- Aims a stair-edge sensor through a window low in a robot's skirt. Six per robot, 12,000 a year.
- Datum: the underside of the 6 mm steel base plate, and the robot's vertical axis. The plate ends at radius 189 and can be tapped M3 from below.
- Window pane: outer face centred at radius 181, 20.5 below the plate, tilted to face outward and 25 degrees down.
- Sensor: board 30 wide, fixed by two M2 screws 24 apart, level with the middle of its nose. Its back must lie 15.6 behind the pane's outer face, square to it. A nose 15 wide points at the pane. A socket on the board's back starts 5 below the screws.
- The bracket goes in with the sensor already on it, so its screws must stay reachable from below.
- The aim must survive years of rolling over door strips. Damp floors below.

The sensor weighs a few grams, so aim decides this part, not strength. One bend is enough: a flat foot under the plate and a leg leaning 25 degrees from vertical, which puts the board square to the pane. One bend also means one angle to hold.

I laser-cut it from 2 mm steel, 30 mm wide like the board, and zinc-plate it against the damp. Two millimetres is also enough for the sensor's M2 threads, so no nuts are needed. The leg ends 4 mm past those holes, 1 mm short of the sensor's socket.

Working back from the pane, the bend comes at about radius 172. The foot points outward from there for 14.5 mm and ends inside the plate's edge. Its two 3.4 mm holes are 21 mm apart, so the M3 heads and the driver pass on either side of the 15 mm nose with the sensor in place.

The model, in CadQuery:

```python
"""Sensor bracket. It hangs under z = 0, the base plate's underside, and aims a floor sensor outward through its window.

x = 0 is at the bend, 171.8 from the robot's axis, and x points outward. The heights among the constants count from the floor, 73 below the plate.
"""

import math
import cadquery as cq

CLEAR = {2: 2.4, 2.2: 2.6, 2.9: 3.3, 3: 3.4, 3.5: 4.0, 4: 4.5, 6: 6.4}  # clearance holes
SKIRT_TOP_Z = 79
PANE_T = 1
FLOOR_PANE_AT = (181, 52.5)
FLOOR_LOOK = 25
NOSE_L = 12
CHEST_SENSOR_PITCH = 24
GASKET_GAP = 1
SHEET = 2
BOARD_T = 1.6
CHASSIS_T = 6
FLOOR_Z = SKIRT_TOP_Z
CHASSIS_Z = FLOOR_Z - CHASSIS_T
SENSOR_FOOT, SENSOR_FOOT_SCREWS, SENSOR_BRACKET_W = 14.5, [(9.5, -10.5), (9.5, 10.5)], 30
SIDES = (-0.5, 0.5)
SENSOR_BACK = GASKET_GAP + NOSE_L  # from a pane to its sensor's board
FLOOR_PANE_PLANE = cq.Plane((FLOOR_PANE_AT[0], 0, FLOOR_PANE_AT[1]), (0, 1, 0), (math.cos(math.radians(FLOOR_LOOK)), 0, -math.sin(math.radians(FLOOR_LOOK))))


def polar(r, degrees):
    return r * math.cos(math.radians(degrees)), r * math.sin(math.radians(degrees))


SENSOR_LEG = -PANE_T - SENSOR_BACK - BOARD_T - SHEET / 2  # the middle of the sheet behind a floor sensor
FLOOR_SENSOR_DROP = (CHASSIS_Z - SHEET / 2 - FLOOR_PANE_PLANE.toWorldCoords((0, 0, SENSOR_LEG)).z) / FLOOR_PANE_PLANE.yDir.z
FLOOR_SENSOR_U = FLOOR_PANE_PLANE.toWorldCoords((0, FLOOR_SENSOR_DROP, SENSOR_LEG)).x
SENSOR_SEAT = cq.Plane(
    FLOOR_PANE_PLANE.toWorldCoords((0, 0, SENSOR_LEG + SHEET / 2)) - cq.Vector(FLOOR_SENSOR_U, 0, CHASSIS_Z),
    FLOOR_PANE_PLANE.xDir,
    FLOOR_PANE_PLANE.zDir,
)

end = polar(FLOOR_SENSOR_DROP + 4, 270 - FLOOR_LOOK)
across = polar(SHEET / 2, -FLOOR_LOOK)  # from the middle of the leg to its outward face
corner = SHEET / 2 * math.tan(math.radians((90 - FLOOR_LOOK) / 2))

foot_drills = cq.Workplane("XY").pushPoints(SENSOR_FOOT_SCREWS).circle(CLEAR[3] / 2).extrude(5, both=True)
seat_drills = (
    cq.Workplane(SENSOR_SEAT)
    .pushPoints([(s * CHEST_SENSOR_PITCH, 0) for s in SIDES])
    .circle(2 / 2)
    .extrude(5, both=True)
)

bracket = (
    cq.Workplane("XZ")
    .polyline([
        (SENSOR_FOOT, 0),
        (-corner, 0),
        (end[0] - across[0], end[1] - SHEET / 2 - across[1]),
        (end[0] + across[0], end[1] - SHEET / 2 + across[1]),
        (corner, -SHEET),
        (SENSOR_FOOT, -SHEET),
    ])
    .close()
    .extrude(SENSOR_BRACKET_W / 2, both=True)
    # the bend, with a middle radius of 1.5 sheets
    .edges(cq.selectors.NearestToPointSelector((-corner, 0, 0)))
    .fillet(2 * SHEET)
    .edges(cq.selectors.NearestToPointSelector((corner, 0, -SHEET)))
    .fillet(SHEET)
    .cut(foot_drills)
    .cut(seat_drills)
)

result = bracket
```
